This is the pressure shell of a small gas valve: 3.45 bar inside, gas in through one end, 300 a year. Datum: the chamber's floor, plus into the chamber.

- A plug closes the open end: M48 × 1 thread 8 mm long, then a 43.62 mm spigot with a 1.78 mm O-ring on a 41 mm groove. Its mechanism reaches 20.95 mm in from the open face at its highest setting. Torque 25 N m.
- Inlet on the axis: 7/16-20 stud, 9.1 mm long, SAE J1926-1 size 4 O-ring, 18.8 mm shoulder, 18 N m.
- Purge plunger 17.5 mm off the axis, 2.75 mm guide, tip at -9.5 mm and about 2.5 mm proud. An O-ring of 2 × 1 on its neck, centred at -0.5 mm, must seal under 5.5 N of outward force. Gas leaves sideways from the plunger's waist, -3.2 to -5.2 mm.
- M3 screws, 4 mm long, at x, y = -13.8, ±4.8 and 17.2, 6.2 (plunger at 17.5, 0). Parts on the floor reach +3.5 mm.

One piece of 304, turned from bar, avoids a welded joint between inlet stem and drum. The plunger's length and 2.5 mm of button set the floor at 7 mm thick. The chamber is 24.75 mm deep: 20.95 mm of mechanism plus 3.5 mm on the floor leaves 0.3 mm free at any angle the thread stops.

The wall round the gas is 3.55 mm, so 3.45 bar gives only 2.1 MPa. The 43.7 mm bore opens to 44.7 mm in front, so the O-ring isn't cut on entry, and a relief ends the thread.

The purge bore is 2.8 mm and opens into a 60° cone, 4.5 mm at the floor. The cone turns a light axial force into squeeze on the ring. A 1.2 mm vent, 3.8 mm below the floor, meets the waist. The M3 holes are blind at 4.8 mm and leave 2.2 mm of floor. Two flats, 15.9 mm across, on the stem hold the cup against both torques.

The part in CadQuery (millimetres):

```python
"""Body cup. z = 0 is the drum's outer face, where the stem begins.

The chamber's floor, the brief's datum, is at z = 7; plus is into the chamber in both.
"""

from math import radians, tan
import cadquery as cq

BORE = 4.8
DRUM_D, DRUM_L, DRUM_EDGE = 50.8, 31.75, 0.8
STEM_D, STEM_L, STEM_ROOT, SEAM_EDGE = 18.8, 24.5, 0.4, 0.15
FLATS_AF, FLATS_L, FLATS_GAP = 15.9, 12.7, 3.4
FLOOR, CHAMBER_D = 7, 43.7
BODY_THREAD = 48
BODY_THREAD_L = 8
RELIEF_D, RELIEF_W = 48.2, 2
LEAD_IN_D, LEAD_IN_L = 44.7, 1.4
PURGE_R = 17.5
PURGE_BORE = 2.8
VENT_D, VENT_Z = 1.2, 3.2
GLAND_D = 4.5
GLAND_CONE = 60
LEAF_HEEL = -17
LEAF_SCREWS = [(LEAF_HEEL + 3.2, y) for y in (-4.8, 4.8)]
M3 = 3
M3_DEPTH = 4.8
STOP_AT = (17.2, 6.2)
PORT_THREAD, PORT_DEPTH, PORT_DRILL, PORT_DRILL_DEPTH = 11.11, 13.4, 9.9, 15.4
PORT_MOUTH, PORT_CONE_L, PORT_CONE = 12.4, 2.4, 12


def turned(*outline):
    """A solid of revolution about z, from its corners as (diameter, z)."""
    return (
        cq.Workplane("XZ")
        .polyline([(d / 2, z) for d, z in outline])
        .close()
        .revolve(360, (0, 0, 0), (0, 1, 0))
    )


def port():
    """The room of a straight-thread port, its mouth on z = 0."""
    throat = PORT_MOUTH - 2 * PORT_CONE_L * tan(radians(PORT_CONE))
    return turned(
        (0, 0),
        (PORT_MOUTH, 0),
        (throat, PORT_CONE_L),
        (PORT_THREAD, PORT_CONE_L + (throat - PORT_THREAD) / 2),
        (PORT_THREAD, PORT_DEPTH),
        (PORT_DRILL, PORT_DEPTH),
        (PORT_DRILL, PORT_DRILL_DEPTH),
        (0, PORT_DRILL_DEPTH),
    )


shoulder = DRUM_L - BODY_THREAD_L
drum = cq.Workplane("XY").circle(DRUM_D / 2).extrude(DRUM_L).edges("%CIRCLE").chamfer(DRUM_EDGE)
stem = cq.Workplane("XY").circle(STEM_D / 2).extrude(-STEM_L).faces("<Z").edges().chamfer(SEAM_EDGE)
root = cq.selectors.BoxSelector((-STEM_D, -STEM_D, -0.1), (STEM_D, STEM_D, 0.1), boundingbox=True)
cup = drum.union(stem).edges(root).fillet(STEM_ROOT)

# spanner flats
flats = (
    cq.Workplane("XY", origin=(0, 0, -FLATS_GAP))
    .pushPoints([(side * (FLATS_AF + STEM_D) / 2, 0) for side in (-1, 1)])
    .rect(STEM_D, STEM_D)
    .extrude(-FLATS_L)
)

# Chamber with the O-ring's lead-in, thread and relief
chamber = turned(
    (0, FLOOR),
    (CHAMBER_D, FLOOR),
    (CHAMBER_D, shoulder - LEAD_IN_L),
    (LEAD_IN_D, shoulder),
    (RELIEF_D, shoulder),
    (RELIEF_D, shoulder + RELIEF_W),
    (BODY_THREAD, shoulder + RELIEF_W),
    (BODY_THREAD, DRUM_L),
    (0, DRUM_L),
)
vent = cq.Workplane("YZ", origin=(PURGE_R, 0, VENT_Z)).circle(VENT_D / 2).extrude(DRUM_D / 2)

cup = cup.cut(flats).cut(chamber).cut(port().translate((0, 0, -STEM_L)))
cup = (
    cup.copyWorkplane(cq.Workplane("XY", origin=(0, 0, FLOOR)))
    .pushPoints([(0, 0)])
    .hole(BORE)
    .pushPoints([(PURGE_R, 0)])
    .cskHole(PURGE_BORE, GLAND_D, GLAND_CONE)
    .pushPoints([*LEAF_SCREWS, STOP_AT])
    .hole(M3, M3_DEPTH)
    .cut(vent)
)

result = cup
```
